Joins two free-swinging propeller blades to a drone's rotor shaft. z is measured up from the top end of the shaft's bush.

- Shaft: knurled seat, 1.35 mm diameter, from z 0.2 to its end at z 3.7. Torque up to 5.8 mN·m, lift 0.45 N.
- A push from above must land on the bush after 0.06 mm, before the gear below suffers.
- Blades: roots 2.0 mm thick, 3.7 mm in radius, bored 2.6 mm, mid-height at z 7.2. They pivot 6.5 mm from the shaft's axis, must swing freely and each pull outward with about 10 N at top speed.
- Cap: underside at z 8.3, with a 5 mm spigot down to z 7.3 and pockets 2.5 mm wide, 0.5 mm deep, over the pivots. Its 1.4 mm screw reaches z 4.3.
- The pod's rim, 9 mm in radius, rises to z 1.7.
- Quantity: 1,200,000 a year.

The blades must stay loose on their pivots and the shaft must stay tight, and acetal suits both: it is slippery and takes a press fit. The hub is one moulding.

A plate 21.6 × 8.6 × 1.1 mm carries two 2.4 mm pins, which leave the blades 0.2 mm of play. They end in the cap's pockets, so they are held at both ends. Even standing alone, a pin sees 10 N × 1.1 mm at its root, about 8 MPa.

A 5 mm block between the pins meets the cap's spigot, so the screw clamps cap to hub and never pinches the blades, which keep 0.1 mm above and below. A 4.2 mm neck reaches down to z 0.06 and forms the thrust face over the bush.

The bore is 1.32 mm for the knurled shaft, with a lead-in. Above the shaft's end it narrows to a 1.1 mm pilot for the screw. Two core pins meet at that step.

The part in FreeCAD (millimetres):

```python
"""Hub. In this program z starts 12.3 mm (DISH_Z) below the top end of the shaft's bush."""

import math
import FreeCAD as App
import Part
from FreeCAD import Vector

WALL = 1.0
RIB_DRAFT = 0.6
PILOT_D = 1.1
DISH_Z = 12.3
SHAFT_FLOAT = 0.06
SHAFT_END_GAP = 0.25
SHAFT_Z = (WALL + SHAFT_END_GAP, 16)
HUB_SEAT_D = 1.35
SHAFT_PRESS = 0.03
HUB_R = 4.3
PIN_X = 6.5
PIN_D = 2.4
NECK_D, NECK_Z, HUB_Z, BLOCK_D, CAP_Z = 4.2, DISH_Z + SHAFT_FLOAT, (17.3, 18.4), 5, (20.6, 22)


def tan(degrees):
    return math.tan(math.radians(degrees))


def boss(x, y, d, root, tip, draft=RIB_DRAFT):
    """A drafted round that has its diameter at the tip."""
    height = abs(tip - root)
    base, axis = Vector(x, y, root), Vector(0, 0, tip - root)
    if draft:
        return Part.makeCone(d / 2 + height * tan(draft), d / 2, height, base, axis)
    return Part.makeCylinder(d / 2, height, base, axis)


def pin(x, y, d, z0, z1):
    return boss(x, y, d, z0, z1, draft=0)


def slot(length, r, z0, z1):
    """An upright slot, with its length between the centres of its ends."""
    x = length / 2
    a, b = Vector(-x, -r, z0), Vector(x, -r, z0)
    c, d = Vector(x, r, z0), Vector(-x, r, z0)
    wire = Part.Wire([
        Part.LineSegment(a, b).toShape(),
        Part.Arc(b, Vector(x + r, 0, z0), c).toShape(),
        Part.LineSegment(c, d).toShape(),
        Part.Arc(d, Vector(-x - r, 0, z0), a).toShape(),
    ])
    return Part.Face(wire).extrude(Vector(0, 0, z1 - z0))


hub = slot(2 * PIN_X, HUB_R, HUB_Z[0], HUB_Z[1])
hub = hub.multiFuse([
    boss(0, 0, NECK_D, HUB_Z[0], NECK_Z),
    pin(0, 0, BLOCK_D, HUB_Z[1], CAP_Z[0] - WALL),
    pin(-PIN_X, 0, PIN_D, HUB_Z[1], CAP_Z[0] + 0.4),
    pin(PIN_X, 0, PIN_D, HUB_Z[1], CAP_Z[0] + 0.4),
]).removeSplitter()
hub = hub.makeChamfer(0.15, [e for e in hub.Edges if e.CenterOfMass.z > CAP_Z[0] + 0.3])
hub = hub.cut([
    pin(0, 0, HUB_SEAT_D - SHAFT_PRESS, NECK_Z, SHAFT_Z[1]),
    pin(0, 0, PILOT_D, SHAFT_Z[1], CAP_Z[0]),
    boss(0, 0, HUB_SEAT_D - SHAFT_PRESS, NECK_Z, NECK_Z + 0.3, 40),
]).removeSplitter()

result = hub
Part.show(result)
```
